- Parking post for a small magnet tool that a pipetting nozzle fetches and returns in an analyzer.
- Datum: the deck's surface as z 0, on the tool's axis.
- Tool: an 8 mm head, 8 mm tall, with the nozzle's socket in its top. Below its shoulder comes a 5 mm stem, 4 mm long, then a 3 mm magnet that ends 16 mm below the shoulder. It must hang by the shoulder, upright, with the magnet touching nothing.
- The nozzle's end can stand anywhere from z 25 to z 95, and enters the socket about 5 mm.
- Deck: 12 mm thick, with one hole for an M4 screw from below.
- The nozzle presses down with up to 25 N.
- Surroundings: indoor, occasional drips.
- Quantity: 100 a year.

Tool and socket are round, so the nest is a round post, turned from aluminium bar. One M4 screw from below holds it, and no angle has to be set.

A 5.3 mm hole guides the 5 mm stem with 0.15 mm all round, close enough for the nozzle to find the socket again. It is 18 mm deep, so the magnet ends 2 mm above the floor. The tool's 8 mm head rests on the rim of the 14 mm post.

The stem ends square, so at a sharp mouth a tool that comes back more than 0.15 mm off would land on the rim, and the post alone can sit 0.25 mm off in the usual 4.5 mm hole for an M4 screw. The mouth therefore has a chamfer of 0.5 mm at 45 degrees: that catches the stem up to 0.65 mm off, and leaves the head a ring 0.85 mm wide to rest on.

The height follows from what must fit end to end: the hole with its drill point takes 19 mm, and the M4 thread with its run-out 11.5 mm. At 34 mm, about 3.5 mm of solid metal stays between them. The socket's mouth then stands at z 42 and the gripping nozzle ends near z 37, well inside its travel. It can rise another 58 mm, where the magnet needs only 16 mm to come clear.

The model, in build123d:

```python
"""Tool nest."""

import math
from dataclasses import dataclass, replace
from build123d import *

DOWN = (0, 0, -1)
PLATE = 12
MAGNET = (3, 15)
MAGNET_SEAT = 3
NEST_H = 34
MAGNET_TOOL = (-4, 8)
PITCH = {2: 0.4, 2.5: 0.45, 3: 0.5, 4: 0.7, 5: 0.8, 6: 1, 8: 1.25}
CAP = "ISO4762"
DRILL_POINT = math.tan(math.radians(20))
HERE = Location()
HANGING = (Align.CENTER, Align.CENTER, Align.MAX)
HOLE_TABLE = []
PROFILE_TABLE = []


def seat(spot, way, x_dir=None):
    return Plane(origin=spot, x_dir=x_dir, z_dir=way).location


def shop_holes(kind, places, d, depth, core=None, run_out=0, pitch=None):
    """Holes down from each place, entered in the hole table; a blind one runs on at its core size to the drill's point."""
    outline = [(0, 0), (d / 2, 0), (d / 2, -depth)]
    if core:
        outline += [(core / 2, -depth), (core / 2, -depth - run_out)] * bool(run_out) + [(0, -depth - run_out - core / 2 * DRILL_POINT)]
    else:
        outline += [(0, -depth)]
    with Locations(*places):
        add(Solid.revolve(Face(Wire.make_polygon([(r, 0, z) for r, z in outline])), 360, Axis.Z), mode=Mode.SUBTRACT)
    HOLE_TABLE.extend(dict(kind=kind, d=d, depth=depth, core=core, run_out=run_out, pitch=pitch, place=place) for place in places)


def drilled(places, d, depth, blind=False):
    shop_holes("drill", places, d, depth, d if blind else None)


def threaded(places, d, depth, blind=False, pitch=None):
    pitch = pitch or PITCH[d]
    shop_holes("tap", places, d, depth, d - pitch if blind else None, 2 * pitch * blind, pitch)


def led_in(place, d, size):
    """The chamfer at a bore's mouth."""
    with Locations(place):
        Cone(d / 2 - size, d / 2 + size, 2 * size, align=HANGING, mode=Mode.SUBTRACT)


@dataclass(frozen=True)
class Fixing:
    """Like screws. The spots lie on the tapped face; the heads bear one grip above it, along way."""

    d: float
    length: float
    grip: float
    way: tuple
    spots: list
    head: str = CAP

    def seats(self, height, places=()):
        return [place * seat(Vector(spot) + Vector(self.way) * height, self.way) for place in places or [HERE] for spot in self.spots]

    def mirrored(self):
        return replace(self, way=(-self.way[0], *self.way[1:]), spots=[(-x, y, z) for x, y, z in self.spots])

    def threads(self, depth):
        """Its tapped holes, as a bought unit lists them."""
        return [thread(False, self.d, spot, Vector(spot) - Vector(self.way) * depth) for spot in self.spots]


def thread(male, d, start, end, pitch=None):
    return {"male": male, "d": d, "pitch": pitch or PITCH[d], "from": list(start), "to": list(end)}


def tap(fixing, *places, through=None):
    """The tapped holes of a fixing: through so much, or blind and a pitch and a half past the screws' tips."""
    depth = through or math.ceil(2 * (fixing.length - fixing.grip + 1.5 * PITCH[fixing.d])) / 2
    threaded(fixing.seats(0, places), fixing.d, depth, blind=not through)


def turned(*outline):
    """Revolves an outline of radius and height about z."""
    revolve(Face(Wire.make_polygon([(r, 0, z) for r, z in outline])), Axis.Z)
    PROFILE_TABLE.append(outline)


NEST_SCREW = Fixing(4, 20, PLATE, DOWN, [(0, 0, 0)])

with BuildPart() as nest:
    turned((0, 0), (7, 0), (7, NEST_H - 0.5), (6.5, NEST_H), (0, NEST_H))
    drilled([Pos(0, 0, NEST_H)], 5.3, MAGNET[1] - MAGNET_SEAT - MAGNET_TOOL[0] + 2, blind=True)
    led_in(Pos(0, 0, NEST_H), 5.3, 0.5)  # catches the tool's square stem
    tap(NEST_SCREW)

result = nest.part
```
